- Encloses the glass disc of an encoder, and holds a light source over its track.
- Stands on a metal deck, z = 0, whose rim is 43.4 across and 1.3 deep, on a body of 46. Sizes in mm.
- Carries a round circuit board, 46 across, with its underside at z 9.5. Three M2 screws pass through to the deck at radius 18.8, at 90°, 210° and 330°.
- Light source under the board at (0, -12.5): can 4.7 across and 4.6 high, with a flange 5.4 across and 0.3 thick. It is a TO-46 can, so a tab about 1 wide stands up to 1.2 out from the flange.
- Disc: 30 across, turning at z 2.5 to 3.5.
- A connector 8 x 2.1 hangs 4.3 below the board at (0, -19.6), and must find its pins unseen.
- Near 100 °C, inside a closed cover. 50,000 a year.

Wall, spacer, lamp holder and connector guide can all be one moulding, since every feature faces up or down. I use PBT-GF30, which stays stiff at 100 °C, and part the mould at the face under the board.

The wall is 1.2 mm thick at its foot. It laps the deck's rim by 1 mm with 0.1 mm of play a side, which centres the ring and closes the joint to dust. Three bosses, 4.6 mm across, take the screws' clamping force and stay 1.5 mm clear of the disc.

On one side a shelf 1.2 mm thick runs in from the wall under the board. From it hangs a tube that holds the lamp's can with 0.05 to 0.1 mm of play on the radius, so the lamp's position doesn't depend on bent leads. The tube ends at z 5, 1.5 mm above the disc. A recess 0.5 mm deep takes the can's flange and its tab, which reaches 3.9 mm from the lamp's axis. In a recess for the flange alone, the tab would lie on the shelf and hold the board 0.3 mm off the ring. So the recess is 8.4 mm across, and being round it clears the tab whichever way that points. The shelf keeps 0.7 mm under it, and a rim 1.3 mm wide at its inner edge.

A slot of 8.8 x 3 mm in the same shelf brings the connector roughly over its pins. That isn't enough to find them unseen: the slot leaves 0.4 mm of play a side or a little more, as much as a pin is thick, and the ring can turn on the deck until the screws are in. So ring and board are lowered over two guide pins, 2.2 mm across and 20 mm tall, which are screwed by an M2 thread at their foot into the deck's screw holes at 210° and 330°, one on each side of the connector, and stay there until the third screw is in. In screw holes of 2.4 mm they leave the board 0.1 mm of play a side, or about 0.2 mm with the slack in their thread: half of what the slot leaves, and little enough for the pins' tapered tips to take up.

The part in CadQuery (millimetres):

```python
"""Dust ring. Closes the disc's room, spaces the encoder board and holds the emitter over the track; z = 0 is the base's deck."""

import math
import cadquery as cq

M2_CLEAR = 2.4
DRAFT = 1
BASE_D = 46
DECK_AT = 93
ENCODER_SCREW_R, BOARD_SCREW_ANGLES = 18.8, (90, 210, 330)
TRACK_R = 12.5
EMITTER_D = 4.7
EMITTER_FLANGE_D = 5.4
EMITTER_TAB = 1.2  # how far the tab stands out from the flange
DUST_RING_ID, DUST_RING_LAP, DUST_BOSS_D, EMITTER_TUBE_L = 43.6, 1, 4.6, 4.5
HEADER_Y = -19.6
BOARD_AT = 102.5
COVER_DRAFT = 0.6


def polar(radius, angle):
    return radius * math.cos(math.radians(angle)), radius * math.sin(math.radians(angle))


def lean(height, angle=DRAFT):
    return height * math.tan(math.radians(angle))


BOARD_SCREWS = [polar(ENCODER_SCREW_R, a) for a in BOARD_SCREW_ANGLES]

DUST_RING_H = BOARD_AT - DECK_AT

inner, outer, shelf = DUST_RING_ID / 2, BASE_D / 2, 1.2
slope = lean(DUST_RING_H + DUST_RING_LAP, COVER_DRAFT)

ring = (
    cq.Workplane("XZ")
    .polyline([(inner, -DUST_RING_LAP), (outer, -DUST_RING_LAP), (outer + slope, DUST_RING_H), (inner - slope, DUST_RING_H)])
    .close()
    .revolve(360, (0, 0, 0), (0, 1, 0))
)

bosses = (
    cq.Workplane("XY", origin=(0, 0, DUST_RING_H))
    .polarArray(ENCODER_SCREW_R + 0.7, BOARD_SCREW_ANGLES[0], 360, len(BOARD_SCREW_ANGLES))
    .slot2D(2 * 0.7 + DUST_BOSS_D, DUST_BOSS_D)
    .extrude(-DUST_RING_H, taper=COVER_DRAFT)
)
screw_hole = cq.Solid.makeCone(M2_CLEAR / 2, M2_CLEAR / 2 + slope, DUST_RING_H)
screw_holes = cq.Workplane("XY").pushPoints(BOARD_SCREWS).eachpoint(lambda loc: screw_hole.moved(loc))
ring = ring.union(bosses).cut(screw_holes)

plate = (
    cq.Workplane("XY", origin=(0, 5.5 - TRACK_R - BASE_D / 4, DUST_RING_H - shelf))
    .box(13, BASE_D / 2, shelf, centered=(True, True, False))
    .edges("|Z")
    .fillet(3)
    .intersect(cq.Workplane("XY", origin=(0, 0, DUST_RING_H - shelf)).circle(outer - 0.5).extrude(shelf))
)
# brings the socket strip roughly over the header's pins; guide pins in two screw holes do the rest
header = (
    cq.Workplane("XY", origin=(0, HEADER_Y, DUST_RING_H - shelf))
    .box(8.8, 3, shelf, centered=(True, True, False))
    .edges("|Z")
    .fillet(0.4)
)
ring = ring.union(plate.cut(header))

# takes the emitter's TO-46 can
tube_at = cq.Vector(0, -TRACK_R, DUST_RING_H - EMITTER_TUBE_L)
tube = cq.Solid.makeCone(EMITTER_D / 2 + 1.2, EMITTER_D / 2 + 1.3, EMITTER_TUBE_L, tube_at)
bore = cq.Solid.makeCone(EMITTER_D / 2 + 0.05, EMITTER_D / 2 + 0.1, EMITTER_TUBE_L, tube_at)
flange = (
    cq.Workplane("XY", origin=(0, -TRACK_R, DUST_RING_H))
    .circle(EMITTER_FLANGE_D / 2 + EMITTER_TAB + 0.3)
    .extrude(-0.5)
)  # clears the tab whichever way it points
ring = ring.union(cq.Workplane(obj=tube)).cut(cq.Workplane(obj=bore)).cut(flange)

result = ring
```
